The hollow shaft on which a robot's gripper rolls endlessly. Datum: the bearing's rear face; forward is negative.

- Crossed roller bearing, bore 60, from 0 to −13. A gear, with a 2 mm deep recess for the shaft's end, clamps its inner ring from behind with six M4 on a 52 mm circle.
- Shaft seal for 65 mm, −35 to −43; the housing ends at −43.
- Inside: a 42 mm gearmotor with a 19 mm pilot, face at −55, held from the front by M3 screws 18 mm off the axis.
- It turns a worm, whose bearing has a 19 mm sleeve and a 24 mm thrust race bearing at −95.
- Two palm plates, 28 mm apart, take six-millimetre dowels 30 mm and M6 screws 18 mm off the axis, at −86.
- A 3.5 mm camera cable passes beside the motor to an M8 gland.
- Spare tapped holes, closed by short screws: six M4 in the flange's front, 41 mm off the axis, and one M5 in each end of the tongue.
- Loads: worm thrust 10.8 kN; 121 N m bending at the bearing; 47 N m roll.
- Outdoors; 10 a year.

Bearing seat, seal track and both bores must share one axis, so this is a turned part, with a tongue milled afterwards.

The worm's thrust sets the material. On the narrow ring under the thrust race it gives about 80 MPa, and each of four dowels carries 2.7 kN, or 53 MPa over 8.5 mm of hole. 7075-T6 takes that without dents, and weighs a third of steel at the far end of an arm. Bare, though, at about 150 HB, it is too soft for the seal's lip, which wants a track of about 45 HRC, or 420 HB: outdoor grit would wear a groove. So the 65 mm track is hard anodised, about 40 µm thick, and polished, with the bearing seat, the 19 mm bore and all holes masked, as the layer would spoil their fits. Half of the layer grows outward, so the track is turned to 64.96 mm and comes out at 65.

One 19 mm bore runs from −95 to −55. It centres both the motor's pilot and the worm's bearing, so they line up by themselves. Behind it a 43 mm bore takes the motor.

In front, a 92 mm flange covers the seal's mouth. The tongue is 28 mm thick, for the palm plates. The motor's screws sit in pairs just outside its faces, so a key reaches them. A 5.8 mm hole, 25.75 mm off the axis, leads the cable through the wall beside the motor.

CAD program (build123d, mm):

```python
"""Roll spindle. The brief's datum, the bearing's rear face, is at z = -85 here; forward is -z."""

import math
import re
from typing import NamedTuple
from build123d import *

PITCH = {3: 0.5, 4: 0.7, 5: 0.8, 6: 1, 8: 1.25, 10: 1.5, 12: 1.75}  # ISO 261
CLEARANCE = {3: 3.4, 4: 4.5, 5: 5.5, 6: 6.6, 8: 9, 10: 11}  # ISO 273, medium
COUNTERBORE = {3: 6.2, 4: 7.8, 5: 9.5, 6: 11, 8: 14.5, 10: 17.5}
SUNK_HEAD = 2.24  # ISO 10642, in diameters
LEAD_IN = 0.5
DOWEL_GRIP = 0.03  # comes off the hole that keeps a dowel, and goes onto the one that slides over it
DOWEL = 6
NEEDLE_SLEEVE = (19, 14)
WORM_SEAT = NEEDLE_SLEEVE[0]
BLOCK_ZS = (-85, 44)
ROLL_BEARING = (60, 90, 13)
ROLL_HOUSING_Z = -128
ROLL_SEAL = (65, 85, 8)
SPINDLE_D, SPINDLE_Z, TONGUE_Z, PALM_GAP, PALM_T = 92, -162, -180, 28, 6
JAW_MOTOR_D = 42
JAW_MOTOR_Z = -140
CAMERA_WAY_Y = 25.75
PALM_DOWEL_L = 12
GLAND = (8, 11, 14)
HERE = Location()
WAYS = {"+x": (1, 0, 0), "-x": (-1, 0, 0), "+y": (0, 1, 0), "-y": (0, -1, 0), "+z": (0, 0, 1), "-z": (0, 0, -1)}
HANGING = (Align.CENTER, Align.CENTER, Align.MAX)


def polar(radius, angle, centre=(0, 0)):
    return centre[0] + radius * math.cos(math.radians(angle)), centre[1] + radius * math.sin(math.radians(angle))


def ring(pcd, count, start=0, centre=(0, 0)):
    return [polar(pcd / 2, start + 360 * k / count, centre) for k in range(count)]


def grid(us, vs):
    return [(u, v) for u in us for v in vs]


def both(half, centre=0):
    return centre - half, centre + half


def seat(way, level, point=(0, 0)):
    """A place whose z points along way. The point is (y, z) across x, (x, z) across y and (x, y) across z."""
    origin = list(point)
    origin.insert("xyz".index(way[1]), level)
    return Plane(tuple(origin), x_dir=(0, 1, 0) if way[1] == "x" else (1, 0, 0), z_dir=WAYS[way]).location


def seats(way, level, points):
    return [seat(way, level, point) for point in points]


def radial(diameter, z, angles):
    return [Rot(0, 0, angle) * seat("+x", diameter / 2, (0, z)) for angle in angles]


def rect(u0, u1, v0, v1, radius=0):
    with BuildSketch() as sketch:
        with Locations(((u0 + u1) / 2, (v0 + v1) / 2)):
            Rectangle(abs(u1 - u0), abs(v1 - v0))
        if radius:
            fillet(sketch.vertices(), radius)
    return sketch.sketch


def blended(shape, *corners):
    """The sketch with a radius at the corner nearest each (u, v, radius)."""
    with BuildSketch() as sketch:
        add(shape)
        for u, v, radius in corners:
            fillet(sketch.vertices().sort_by_distance((u, v, 0))[0], radius)
    return sketch.sketch


def outline(*corners):
    """A polygon through (u, v) or (u, v, corner radius)."""
    points = [tuple(corner[:2]) for corner in corners]
    if sum(a[0] * b[1] - b[0] * a[1] for a, b in zip(points, points[1:] + points[:1])) < 0:
        points.reverse()
    with BuildSketch() as sketch:
        Polygon(*points, align=None)
    return blended(sketch.sketch, *[corner for corner in corners if len(corner) == 3])


def pad(axis, start, end, sketch, mode=Mode.ADD):
    """Extrudes a sketch along x, y or z between two levels."""
    plane = {"x": Plane.YZ.offset(start), "y": Plane.XZ.offset(-start), "z": Plane.XY.offset(start)}[axis]
    way = Vector(WAYS["+" + axis]) * math.copysign(1, end - start)
    extrude([plane * face for face in sketch.faces()], abs(end - start), dir=way, mode=mode)


def pocket(axis, start, end, sketch):
    pad(axis, start, end, sketch, Mode.SUBTRACT)


def steps(start, *lengths):
    """The (diameter, z) corners of a stepped shaft or bore; each length is (diameter, z at its end)."""
    corners = []
    for diameter, end in lengths:
        corners += [(diameter, start), (diameter, end)]
        start = end
    return corners


def turned(outside, inside=None, edge=LEAD_IN, mode=Mode.ADD):
    """Revolves (diameter, z) or (diameter, z, radius) corners about z, with a chamfer on each square outer edge."""
    inside = inside or [(0, outside[0][1]), (0, outside[-1][1])]
    loop = [(corner[0] / 2, *corner[1:]) for corner in outside + inside[::-1]]
    corners = []
    for before, corner, after in zip(loop[-1:] + loop, loop, loop[1:] + loop[:1]):
        here = Vector(corner[:2])
        into, onward = here - Vector(before[:2]), Vector(after[:2]) - here
        square = into.normalized().cross(onward.normalized()).Z > 0.999
        if edge and square and corner[0] and len(corner) == 2 and min(into.length, onward.length) > 1.9 * edge:
            corners += [tuple(here - into.normalized() * edge)[:2], tuple(here + onward.normalized() * edge)[:2]]
        else:
            corners.append(corner)
    revolve(Plane.XZ * outline(*corners).face(), Axis.Z, mode=mode)


def drill(places, diameter, depth):
    with Locations(*places):
        Cylinder(diameter / 2, depth, align=HANGING, mode=Mode.SUBTRACT)


def thread(places, size, depth):
    """Tapped holes, with the core drill's run-out under them."""
    drill(places, size, depth)
    drill(places, round(size - PITCH[size] + 0.01, 1), depth + 2 * PITCH[size])


def screw_size(name):
    return tuple(int(number) for number in re.search(r"M(\d+)x(\d+)", name).groups())


class Screws(NamedTuple):
    """A screw pattern. Its places lie on the tapped face and point at the heads, which bear `grip` above it."""
    name: str
    grip: float
    places: list

    def within(self, frame):
        return self._replace(places=[frame.inverse() * place for place in self.places])

    def at(self, *frames):
        return self._replace(places=[frame * place for frame in frames for place in self.places])

    @property
    def depth(self):
        size, length = screw_size(self.name)
        return math.ceil(length - self.grip + 1.5 * PITCH[size])


def tap(*patterns, depth=None):
    for screws in patterns:
        thread(screws.places, screw_size(screws.name)[0], depth or screws.depth)


def clear(*patterns, sunk=0):
    """Clearance holes, countersunk where the screw is, and counterbored by `sunk`."""
    for screws in patterns:
        size = screw_size(screws.name)[0]
        heads = [place * Pos(0, 0, screws.grip) for place in screws.places]
        drill(heads, CLEARANCE[size], screws.grip + 0.5)
        if screws.name.startswith("Countersunk"):
            rim, foot = SUNK_HEAD * size / 2 + sunk, CLEARANCE[size] / 2
            with Locations(*[head * Pos(0, 0, sunk) for head in heads]):
                Cone(foot, rim, rim - foot, align=HANGING, mode=Mode.SUBTRACT)
        elif sunk:
            drill([head * Pos(0, 0, sunk) for head in heads], COUNTERBORE[size], sunk)


SIDES = [HERE, Rot(0, 0, 180)]
JAW_MOTOR = seat("-z", JAW_MOTOR_Z)
SPINDLE_SCREWS = Screws("Button screw M4x8", 0, seats("-z", SPINDLE_Z, [polar(41, side * angle) for side in (1, -1) for angle in (52, 90, 128)]))
ROLL_GEAR_SCREWS = Screws("Cap screw M4x20", 12, seats("+z", BLOCK_ZS[0] + 2, ring(52, 6)))
JAW_MOTOR_SCREWS = Screws("Cap screw M3x12", 6, seats("+z", 0, [polar(18, angle) for angle in (75, 105, 255, 285)]))
PALM_SCREWS = Screws("Button screw M6x16", PALM_T, seats("-y", -PALM_GAP / 2, grid(both(18), [(SPINDLE_Z + TONGUE_Z) / 2])))
TONGUE_DOWELS = grid(both(30), [(SPINDLE_Z + TONGUE_Z) / 2])
TONGUE_SCREWS = Screws("Button screw M5x8", 0, radial(SPINDLE_D, (SPINDLE_Z + TONGUE_Z) / 2, (0, 180)))


def palm_dowels(points):
    """On both faces of the tongue. They set the palm plates true to the worm, and take its thrust."""
    return [side * place for side in SIDES for place in seats("-y", -PALM_GAP / 2, points)]


# The seal's track is drawn at its finished size, hard anodised and polished.
top = BLOCK_ZS[0] + 1.8
with BuildPart() as part:
    turned(steps(TONGUE_Z, (SPINDLE_D, ROLL_HOUSING_Z - 2), (ROLL_SEAL[0], BLOCK_ZS[0] - ROLL_BEARING[2]), (ROLL_BEARING[0], top)),
           steps(TONGUE_Z, (WORM_SEAT, JAW_MOTOR_Z), (JAW_MOTOR_D + 1, top)))
    for side in (1, -1):
        pocket("z", TONGUE_Z, SPINDLE_Z, rect(*both(SPINDLE_D), side * PALM_GAP / 2, side * SPINDLE_D))
    drill([Pos(0, CAMERA_WAY_Y, top)], 5.8, top - SPINDLE_Z)
    clear(JAW_MOTOR_SCREWS.at(JAW_MOTOR), sunk=JAW_MOTOR_Z - SPINDLE_Z)
    thread([seat("-z", SPINDLE_Z, (0, CAMERA_WAY_Y))], GLAND[0], 9)
    drill(palm_dowels(TONGUE_DOWELS), DOWEL - DOWEL_GRIP, PALM_DOWEL_L - 2)
    tap(ROLL_GEAR_SCREWS, SPINDLE_SCREWS, TONGUE_SCREWS)
    tap(PALM_SCREWS, depth=PALM_GAP)

result = part.part
```
